Rescue crews break propellers, so this one must be cheap to replace. It lifts one corner of a quadcopter and turns anticlockwise seen from above.

- Size 13 × 7 inches: 330 mm across, 178 mm pitch.
- It centres on a 5.97 mm shaft seat, which reaches 8.5 mm up from the hub's underside; M6 thread starts 9.5 mm up.
- Below, a toothed metal boss, 17 mm across, bites into the hub and drives it with up to 1.0 N m.
- Above, a nut with a 14.2 mm flange clamps it. The nut's seat lies 11.5 mm over the boss.
- Thrust 37 N at 8,000 rpm.
- Dry days, -10 to 35 °C. 4,000 a year, plus spares.

Cheap spares in thousands mean a moulding, and the load means glass-filled nylon, PA6-GF30.

Three blades grow from a hub 25 mm across. Measured along the axis, each is about 4.5 mm thick at the hub and 1.3 at the tip, with a chord of about 29 mm at its widest. The blade angle falls toward the tip to keep the pitch near 7 inches over the outer half. At 8,000 rpm a blade of 8.1 g, centred 75 mm out, pulls about 430 N, or 12 MPa where it leaves the hub. Thrust bends the root as well, so that needs a spin test.

The trailing edge is 0.5 mm thick so that the mould fills, and the tip is raked back to a point.

A solid hub would cool slowly and sink. Six pockets from each face, 4.5 mm deep, leave a 2.5 mm web between them, and solid material round the bore and between the pockets for boss and nut. The 6 mm bore is reamed, with a 0.3 mm lead-in below.

The hub's side narrows by 0.9° both up and down from the mould's parting line, which falls from each blade's leading edge, 9.8 mm up, to the next blade's trailing edge, 1.7 mm up. Narrowing all the way up, it would lock the lower mould half by 0.15 mm under each leading edge. Just above the line the side steps in by up to 0.3 mm; the step faces up, so the upper half forms it and lifts off freely.

CAD program (CadQuery, mm):

```python
"""Propeller CCW."""

import math
import cadquery as cq

LEAD_IN = 0.3
BLADES, HUB_D, HUB_H, HUB_BORE, HUB_DRAFT = 3, 25, 11.5, 6, 0.9  # the bore is reamed, and centres on the shaft's ground seat
POCKETS, POCKET_AT, POCKET_W, POCKET_ARC, HUB_WEB = 6, 8.2, 4, 16, 2.5
# The mould's parting line on the hub: a ridge for each blade, turned from its axis. It peaks just inside the leading edge and falls to a trailing edge on each side
PARTING_TURN, PARTING = 21.5, [(-12.3, -1), (15.4, -1), (0, 10)]
TRAILING_EDGE, TIP_RAKE, TIP_LEAD_R, TIP_TRAIL_R = 0.5, 6, 9, 2
BLADE = [(9, 4.5, 9.8, 10, 8, 4.6, 0.2), (22, 6.3, 9.9, 14.5, 8.8, 4.2, 0.4), (35, 8.4, 10.2, 19.5, 10.2, 3.7, 0.7), (48, 10, 10.4, 23.8, 11, 3.2, 0.9),
         (61, 10.9, 10.4, 26.2, 10.9, 2.9, 1), (74, 11.2, 10.2, 27, 9.9, 2.6, 1), (87, 11, 9.9, 26.5, 8.5, 2.4, 1), (100, 10.4, 9.6, 25, 7, 2.2, 0.9),
         (113, 9.5, 9.3, 22.8, 5.7, 2, 0.8), (126, 8.3, 9, 20.1, 4.5, 1.8, 0.7), (139, 6.8, 8.7, 16.8, 3.4, 1.6, 0.5), (152, 5, 8.4, 13.2, 2.4, 1.4, 0.4),
         (165, 2.9, 8.1, 9.3, 1.6, 1.3, 0.3)]
CHORD_STEPS = 8  # on each face, closer toward the round nose


def blade_point(row, u, side):
    """At the share u of the chord: on the upper face (1), the mean line (0) or the lower face (-1) of an anticlockwise blade."""
    r, y, z, width, drop, thick, camber = row
    body = (thick - TRAILING_EDGE / 3) * 2.6 * math.sqrt(u) * (1 - u) + TRAILING_EDGE * u if side else 0
    return cq.Vector(r, y - width * u, z - drop * u + 4 * camber * u * (1 - u) + side * body / 2)


def blade_section(row):
    """One curve from the trailing edge round the nose and back."""
    steps = [k / CHORD_STEPS for k in range(-CHORD_STEPS, CHORD_STEPS + 1)]
    points = [blade_point(row, v * v, math.copysign(1, v)) for v in steps]
    return cq.Wire.assembleEdges([cq.Edge.makeSpline(points, parameters=steps), cq.Edge.makeLine(points[-1], points[0])])


def blade_tip():
    """The plan that rakes the tip: the leading edge sweeps round to a point at the trailing edge."""
    (r0, y0, _, w0, *_), (r1, y1, _, w1, *_) = BLADE[-2:]
    lead, trail = (r0 - TIP_RAKE, y0 + 2.5), (r0, y0 - w0 - 1)
    point, shoulder = (r1 + 0.4, y1 - w1 - 0.2), (r1 - TIP_RAKE, y1 + (y0 - y1) * TIP_RAKE / (r1 - r0) + 0.2)
    return (
        cq.Workplane("XY")
        .workplane(offset=-HUB_H)
        .polyline([(0, HUB_D), (0, -HUB_D), (r0 - HUB_D, -HUB_D), trail, point, shoulder, lead, (r0 - HUB_D, HUB_D)])
        .close()
        .extrude(3 * HUB_H)
        .edges("|Z").edges(">>X[-2]").fillet(TIP_LEAD_R)
        .edges("|Z").edges(">X").fillet(TIP_TRAIL_R)
    )


def hub_pockets():
    inner, outer = POCKET_AT - POCKET_W / 2, POCKET_AT + POCKET_W / 2
    half = math.radians(POCKET_ARC / 2)
    c, s = math.cos(half), math.sin(half)
    pocket = (
        cq.Workplane("XY")
        .moveTo(outer * c, -outer * s)
        .threePointArc((outer, 0), (outer * c, outer * s))
        .tangentArcPoint((inner * c, inner * s), relative=False)
        .threePointArc((inner, 0), (inner * c, -inner * s))
        .tangentArcPoint((outer * c, -outer * s), relative=False)
        .close()
        .extrude(POCKET_DEPTH, taper=1.5)
        .val()
    )
    return cq.Workplane("XY").polarArray(0, 180 / POCKETS, 360, POCKETS).eachpoint(lambda loc: pocket.moved(loc))


POCKET_DEPTH = (HUB_H - HUB_WEB) / 2
HUB_LEAN = HUB_H * math.tan(math.radians(HUB_DRAFT))

blade = cq.Workplane(obj=cq.Solid.makeLoft([blade_section(row) for row in BLADE])).intersect(blade_tip())
blades = cq.Workplane("XY").polarArray(0, 0, 360, BLADES).eachpoint(lambda loc: blade.val().moved(loc))

ridge = cq.Workplane("YZ").polyline(PARTING).close().extrude(HUB_D)
ridges = cq.Workplane("XY").polarArray(0, PARTING_TURN, 360, BLADES).eachpoint(lambda loc: ridge.val().moved(loc))

upper = cq.Solid.makeCone(HUB_D / 2 - HUB_LEAN, HUB_D / 2 - 2 * HUB_LEAN, HUB_H)  # the side above the parting line
lower = cq.Solid.makeCone(HUB_D / 2 - HUB_LEAN, HUB_D / 2, HUB_H)  # the side below it
pockets = hub_pockets()

propeller = (
    cq.Workplane(obj=upper)
    .union(ridges)
    .intersect(cq.Workplane(obj=lower))
    .union(blades)
    .cut(pockets)
    .cut(pockets.rotate((0, 0, HUB_H / 2), (1, 0, HUB_H / 2), 180))
    .copyWorkplane(cq.Workplane("YX"))
    .cskHole(HUB_BORE, HUB_BORE + 2 * LEAD_IN, 90)
)

result = propeller
```
